The front wall of a closed pump impeller covers the vanes on the inlet side and forms the eye through which the liquid enters.

- Datum: the vanes' lower edges; minus is toward the inlet.
- Six vanes run from 18 to 44.5 mm radius. The outside radius is limited to 47 mm.
- A sealing ring with a 38.1 mm bore lies from −7 to −4 mm. The eye must turn inside it with 0.25 mm a side, and reach past its far face.
- A fixed cover over that ring has a 41 mm hole, and its top is at −2.9 mm.
- A 16 mm spacer runs through the eye.
- Flow 6 m³/h at 3,450 rpm, coolant up to 90 °C.
- Four per pump, 40,000 a year.

Disc and eye can be one pressing of 0.8 mm 304. The eye is drawn as a cup and its bottom is trimmed off, which leaves a collar without a seam where it runs in the sealing ring.

The ring's bore sets the collar at 37.6 mm outside, so the eye is 36 mm inside. Round the spacer that leaves π/4 × (36² − 16²) = 817 mm², and 6 m³/h enters at 2.0 m/s. The collar ends at −8 mm, 1 mm past the ring.

A 3 mm radius on the outer face joins collar to disc. It suits the drawing, turns the flow gently into the vanes, and clears the edge of the fixed cover. The disc's underside is at −0.8 mm, 2.1 mm above that cover. At 90 mm across, the disc covers the vane tips by 0.5 mm.

The model, in OpenSCAD:

```openscad
// Impeller shroud. z = 0 lies 3 mm below the vanes' lower edges, toward the inlet.

$fn = 180;

IMPELLER_D = 90;
EYE_D = 36;
EYE_END = -5;
SHROUD_T = 0.8;
SHROUD_TOP = 3;
BEND_R = 3;        // inside radius of the bend from eye to disc
BEND_STEPS = 24;

// Centre of the bend in the half section (r, z)
BEND_CENTRE = [EYE_D / 2 + SHROUD_T + BEND_R, SHROUD_TOP - SHROUD_T - BEND_R];

// Points of an arc about c, from angle a to angle b
function arc(c, r, a, b) =
    [for (i = [0 : BEND_STEPS])
        let (w = a + (b - a) * i / BEND_STEPS)
        c + r * [cos(w), sin(w)]];

// Half section (r, z): the lower face outward, then the upper face back
module shroud_section() {
    polygon(concat(
        [[EYE_D / 2 + SHROUD_T, EYE_END]],
        arc(BEND_CENTRE, BEND_R, 180, 90),
        [[IMPELLER_D / 2, SHROUD_TOP - SHROUD_T],
         [IMPELLER_D / 2, SHROUD_TOP]],
        arc(BEND_CENTRE, BEND_R + SHROUD_T, 90, 180),
        [[EYE_D / 2, EYE_END]]
    ));
}

module shroud() {
    rotate_extrude()
        shroud_section();
}

shroud();
```
